This closes the left side of a greenhouse vehicle against splashes and carries the edge of its lid. Heights count from the path and lengths rearward from the side's middle: the frame behind is 676 mm long, with M5 threads at 318 mm either way at heights of 235, 415 and 535, and a floor whose underside is at 155. The lid's foam seal, 10 mm wide, lies inward from the frame's outer face with its underside at 674.6. The lid's folded edge hangs outside the panel, 3.5 mm off it, down to 667. Three toggle latches, each pulling up to 500 N, are riveted on at -292, 48 and 292 mm, with 3 mm rivets 13 mm to either side at a height of 658. The end panels cover both ends, and their folded edges reach 12.5 mm in from the frame's ends at the top. We build 50 a year.

A flat sheet would stand just outside the lid's seal and give it nothing to sit on. I fold the top inward into a ledge 14 mm deep, which gives the seal 8.5 mm of flat beside the bend and stiffens the wall where the latches pull.

The ledge is 640 mm long, so it stops 5.5 mm short of the end panels' folded edges. Over the last 18 mm at each end the seal has nothing under it, and the wall stops at 670.1, 4.5 mm below the ledge's top; there only the lid's edge, which hangs 3.1 mm lower, keeps splashes out. The wall itself is 675.6 mm long, 0.2 short at each end, and starts at a height of 150 to cover the edge of the floor.

All three latches together pull with 1,500 N, or 250 N on each of six rivets. The lid presses most of that back down on the ledge through its seal, so the screws carry only the rest. Even all 1,500 N, spread over the ledge's 640 mm and 6.5 mm from the wall's middle, would bend it with about 41 MPa, and DC01 yields at 140 or more. Sheet of 1.5 mm carries that. The screw holes are 6.6 mm for M5, to let the panel settle against its neighbours; the six rivet holes are 3.2.

DC01 folds well, and laser and press brake need no tool of its own. Powder coating keeps off the damp.

The model, in FreeCAD:

```python
"""Left panel."""

import math
import FreeCAD as App
import Part
from FreeCAD import Vector

ARM_Z = 770
CLEARANCE = {2: 2.4, 2.5: 2.9, 3: 3.4, 4: 4.5, 5: 5.5, 6: 6.6, 8: 9}
RIVET_HOLE = 3.2
LID_Z = ARM_Z - 90
LID_T = 2
LATCH_EAR_Y = 13
LATCH_EAR_Z = 22
LATCH_SIDE_Y = (-292, 48, 292)
FRAME_SIDE = 676
FRAME_TUBE = 40
FRAME_SCREW_Z = (235, 415, 535)
POST_AT = (FRAME_SIDE - FRAME_TUBE) / 2
LID_SEAL_SQUEEZED = 3.4  # closed-cell foam
PANEL_T = 1.5
PANEL_BOTTOM = 150
PANEL_TOP = LID_Z - LID_T - LID_SEAL_SQUEEZED
PANEL_LEDGE = 14
PANEL_LEDGE_LENGTH = 640


def fold(t, height, origin):
    """Section of a flange folded up at an inside radius of one thickness: its bend, and its straight leg."""
    def at(y, z):
        return origin + Vector(0, y, z)

    c = math.sqrt(0.5)
    outer = Part.Arc(at(0, 0), at(2 * t * c, 2 * t * (1 - c)), at(2 * t, 2 * t))
    inner = Part.Arc(at(t, 2 * t), at(t * c, t * (2 - c)), at(0, t))
    return Part.Face(Part.Wire([
        outer.toShape(),
        Part.LineSegment(at(2 * t, 2 * t), at(2 * t, height)).toShape(),
        Part.LineSegment(at(2 * t, height), at(t, height)).toShape(),
        Part.LineSegment(at(t, height), at(t, 2 * t)).toShape(),
        inner.toShape(),
        Part.LineSegment(at(0, t), at(0, 0)).toShape(),
    ]))


def latch_rivets():
    return [(y + way * LATCH_EAR_Y, LID_Z - LATCH_EAR_Z) for y in LATCH_SIDE_Y for way in (-1, 1)]


def panel_points():
    return [(way * POST_AT, z) for way in (-1, 1) for z in FRAME_SCREW_Z]


def panel_wall():
    """The flat wall of a panel, up to where its ledge bends in."""
    width = FRAME_SIDE - 0.4
    wall = Part.makeBox(width, PANEL_TOP - 3 * PANEL_T - PANEL_BOTTOM, PANEL_T,
                        Vector(-width / 2, PANEL_BOTTOM, 0))
    middle = Part.makeBox(PANEL_LEDGE_LENGTH, PANEL_TOP - 2 * PANEL_T - PANEL_BOTTOM, PANEL_T,
                          Vector(-PANEL_LEDGE_LENGTH / 2, PANEL_BOTTOM, 0))
    openings = [(x, z, CLEARANCE[6]) for x, z in panel_points()] + [(x, z, RIVET_HOLE) for x, z in latch_rivets()]
    holes = [Part.makeCylinder(d / 2, PANEL_T + 2, Vector(x, z, -1)) for x, z, d in openings]
    return wall.fuse(middle).removeSplitter().cut(holes)


section = fold(PANEL_T, PANEL_LEDGE, Vector(-PANEL_LEDGE_LENGTH / 2, PANEL_TOP - 2 * PANEL_T, 0))
ledge = section.extrude(Vector(PANEL_LEDGE_LENGTH, 0, 0))
panel = panel_wall().fuse(ledge).removeSplitter()

result = panel
Part.show(result)
```
